When a drone's battery is pushed home, its rear end completes the hull. This part is that end, and the handle for pulling the battery out. Datum: hull centre on the seam, y rearward, z up.

- Hull opening at y = 104: about 72 mm wide and 65 mm high. Continue its curves to a rounded end.
- Battery case: four bosses, 5.6 mm across, end at y = 113, at x = ±16, z = 6 and -21. They take 2.9 x 9.5 mm tapping screws.
- Charge display: a 34 x 14 mm board centred at z = -7.5, its rear face at y = 125, with screws at x = ±13.5 put in from the front.
- On that board, a button with a 5.8 mm cap at z = -10, and four lamps at z = -3, x = ±2 and ±6. Both must be usable from behind.
- Flame class V-0.
- 6,000 a year, outdoors in dry weather.

As part of a battery casing with a free-form surface, it is moulded in PC-ABS V0, with a 1.8 mm wall.

The skin narrows toward the rear, so the part leaves its mould along y. Screw wells, button hole and lamp holes all run the same way, and no slide is needed.

The case is already closed when the tail goes on, so its four screws must come from outside. They sit in 6 mm wells with 1.6 mm of plastic under each head. The front of each well has a socket 1.5 mm deep that fits over the battery's boss; this centres the tail and takes sideways knocks off the screws.

Two inner bosses carry the display board. The button has a 6.4 mm hole and each lamp a 2 mm one. The rim stands 0.3 mm off the hull, so the battery reaches its own stop first.

CAD program (CadQuery, mm):

```python
"""Battery tail."""

import math
import cadquery as cq

DRAFT, BOSS_DRAFT = 1, 0.7
SMALL_PILOT = 1.8
SMALL_BOSS = 4.6
LARGE_CLEAR = 3.2
LARGE_BOSS = 6
WALL = 1.8
BELLY = -35.5
MOUTH, TAIL_GAP = 104, 0.3  # where the shells end and the battery's tail begins
HULL_STATIONS = (0.016, 0.14, 0.3, 0.46, 0.66, 0.84, 0.965)
DOME_ROWS = [(0, -108, 138, 19, 46, 66, 73, 53, 38, 22), (7, -105, 137, 17, 40, 58, 65, 48, 36, 21), (15, -97, 133, 16, 33, 46, 50, 41, 33, 20),
             (24, -85, 120, 15, 26, 35, 38, 34, 27, 16), (32, -68, 97, 13, 24, 29, 31, 28, 23, 13), (38, -49, 70, 10, 19, 23, 24, 22, 18, 9),
             (42, -26, 41, 5.5, 11, 13, 14, 13, 11, 5.5), (43.5, -4, 15, 1.4, 3, 3.6, 3.8, 3.6, 3, 1.6)]
TUB_ROWS = [(0, *DOME_ROWS[0][1:]), (-12, -106, 136, 19, 43, 61, 67, 51, 37, 21.5), (-24, -103, 131, 19, 38, 52, 57, 46, 36, 21),
            (-31, -99, 124, 19, 35, 45, 49, 42, 35, 21), (-34.5, -95, 114, 18, 31, 40, 43, 38, 32, 21), (BELLY, -90, 101, 16, 27, 35, 38, 34, 28, 18)]
WELL_FLOOR = 1.6
TAIL_SCREWS, TAIL_BOSS, TAIL_WELL, TAIL_SPIGOT = [(x, z) for x in (16, -16) for z in (6, -21)], 9, (6, 8.8), 1.5
GAUGE_Y = 125
GAUGE_Z = -7.5
GAUGE_SCREW = 13.5
GAUGE_LAMPS = (-6, -2, 2, 6)
BUTTON_DROP, LAMP_RISE = 2.5, 4.5


def even(rows, count, span):
    """Rows at even steps, on curves that pass through the given ones and never overshoot; the first span columns measure the steps."""
    steps = [math.hypot(b[0] - a[0], max(abs(v - u) for u, v in zip(a[1:span], b[1:span]))) for a, b in zip(rows, rows[1:])]
    rates = [[(v - u) / h for u, v in zip(a, b)] for a, b, h in zip(rows, rows[1:], steps)]
    slopes = [rates[0], *([2 * p * q / (p + q) if p * q > 0 else 0 for p, q in zip(a, b)] for a, b in zip(rates, rates[1:])), rates[-1]]
    out = []
    for i in range(count):
        s, k = i * sum(steps) / (count - 1), 0
        while k < len(steps) - 1 and s > steps[k]:
            s, k = s - steps[k], k + 1
        t, h = s / steps[k], steps[k]
        out.append([(1 + 2 * t) * (1 - t) ** 2 * a + t * (1 - t) ** 2 * h * p + t * t * (3 - 2 * t) * b + t * t * (t - 1) * h * q
                    for a, b, p, q in zip(rows[k], rows[k + 1], slopes[k], slopes[k + 1])])
    return out


def waterline(z, nose, tail, *widths):
    """Forty points round the hull, from the tail."""
    points = [(0, nose, z), *((w, nose + f * (tail - nose), z) for w, f in zip(widths, HULL_STATIONS)), (0, tail, z)]
    steps = (0, 4.2, 10.4, 17.2, 23.6, 31, 37.6, 43.6, 48.2)
    curve = cq.Edge.makeSpline(
        [cq.Vector(*p) for p in points],
        tangents=[cq.Vector(widths[0] / 4.1, 0, 0), cq.Vector(-widths[-1] / 4.2, 0, 0)],
        parameters=list(steps),
        scale=False,
    )
    half = [curve.positionAt(steps[-1] * k / 20, mode="parameter") for k in range(21)]
    return [cq.Vector(-p.x, p.y, z) for p in half[:0:-1]] + half[:-1]


def ring_loft(rings):
    sections = []
    for ring in rings:
        across = (ring[1] - ring[-1]) * 0.5
        edge = cq.Edge.makeSpline([*ring, ring[0]], tangents=[across, across], parameters=list(range(41)), scale=False)
        sections.append(cq.Wire.assembleEdges([edge]))
    return cq.Solid.makeLoft(sections)


def hull_grid(side, wall):
    """The waterlines of the dome (1) or the tub (-1), from just past the seam; with a wall, those of the room inside."""
    rows = even(DOME_ROWS if side > 0 else TUB_ROWS, 18 if side > 0 else 14, 3)
    grid = [waterline(*r) for r in [[2 * a - b for a, b in zip(*rows[:2])], *rows]]
    if not wall:
        return grid
    inside = []
    for i, ring in enumerate(grid):
        below, above = grid[max(i - 1, 0)], grid[min(i + 1, len(grid) - 1)]
        normals = [(ring[(k + 1) % 40] - ring[k - 1]).cross(above[k] - below[k]).normalized() * side for k in range(40)]
        if i == 0:
            normals = [cq.Vector(n.x, n.y, 0) * (1 / (1 - n.z ** 2)) for n in normals]
        inside.append([p - (n if i < len(grid) - 1 else cq.Vector(0, 0, side)) * wall for p, n in zip(ring, normals)])
    return inside


def hollowed(outer, room):
    """The wall between a body and its room, both of which end on the same flat mouth."""
    rim = outer.faces("<Y").val().cut(room.faces("<Y").val())
    faces = rim.Faces() + outer.faces("not <Y").vals() + room.faces("not <Y").vals()
    return cq.Solid.makeSolid(cq.Shell.makeShell(faces))


Y = cq.Vector(0, 1, 0)


def post(start, way, d, length, draft=0.0):
    """A boss or a hole of diameter d at its start, which widens by the draft."""
    if not draft:
        return cq.Solid.makeCylinder(d / 2, length, cq.Vector(*start), way)
    return cq.Solid.makeCone(d / 2, d / 2 + length * math.tan(math.radians(draft)), length, cq.Vector(*start), way)


def pilot(start, way, d, length):
    """A cored hole for a screw, which narrows as it goes in."""
    return post(start, way, d + 0.05, length, -BOSS_DRAFT)


TAIL_SEAT = MOUTH + TAIL_BOSS


def tail_body(wall=0):
    hull = ring_loft(hull_grid(-1, wall)[:1:-1] + hull_grid(1, wall)[1:])
    return hull.cut(cq.Solid.makeBox(1000, MOUTH + TAIL_GAP + 200, 1000, cq.Vector(-500, -200, -500)))


GAUGE_SCREWS = [(way * GAUGE_SCREW, GAUGE_Z) for way in (1, -1)]


def tail_room():
    bosses = [post((x, TAIL_SEAT - TAIL_SPIGOT, z), Y, TAIL_WELL[1], 30, BOSS_DRAFT) for x, z in TAIL_SCREWS]
    bosses += [post((x, GAUGE_Y, z), Y, SMALL_BOSS, 15, DRAFT) for x, z in GAUGE_SCREWS]
    return tail_body(WALL).cut(*bosses)


def tail_pilots():
    """Sockets for the tray's bosses, and the holes of the gauge board's screws."""
    sockets = [post((x, TAIL_SEAT, z), Y * -1, LARGE_BOSS - 0.2, TAIL_SPIGOT + 1, 2) for x, z in TAIL_SCREWS]
    return sockets + [pilot((x, GAUGE_Y - 1, z), Y, SMALL_PILOT, 7.5) for x, z in GAUGE_SCREWS]


def tail_openings():
    """Button, lamps, and the wells through which the tail is screwed to the tray from outside."""
    wells = [post((x, TAIL_SEAT + WELL_FLOOR, z), Y, TAIL_WELL[0], 30, BOSS_DRAFT).fuse(post((x, TAIL_SEAT, z), Y, LARGE_CLEAR, 3)) for x, z in TAIL_SCREWS]
    button = post((0, GAUGE_Y + 7, GAUGE_Z - BUTTON_DROP), Y, 6.4, 8, DRAFT)
    return wells + [button] + [post((x, GAUGE_Y + 7, GAUGE_Z + LAMP_RISE), Y, 2, 8) for x in GAUGE_LAMPS]


shell = hollowed(cq.Workplane(obj=tail_body()), cq.Workplane(obj=tail_room()))
result = cq.Workplane(obj=shell.cut(*tail_pilots(), *tail_openings()).clean())
```
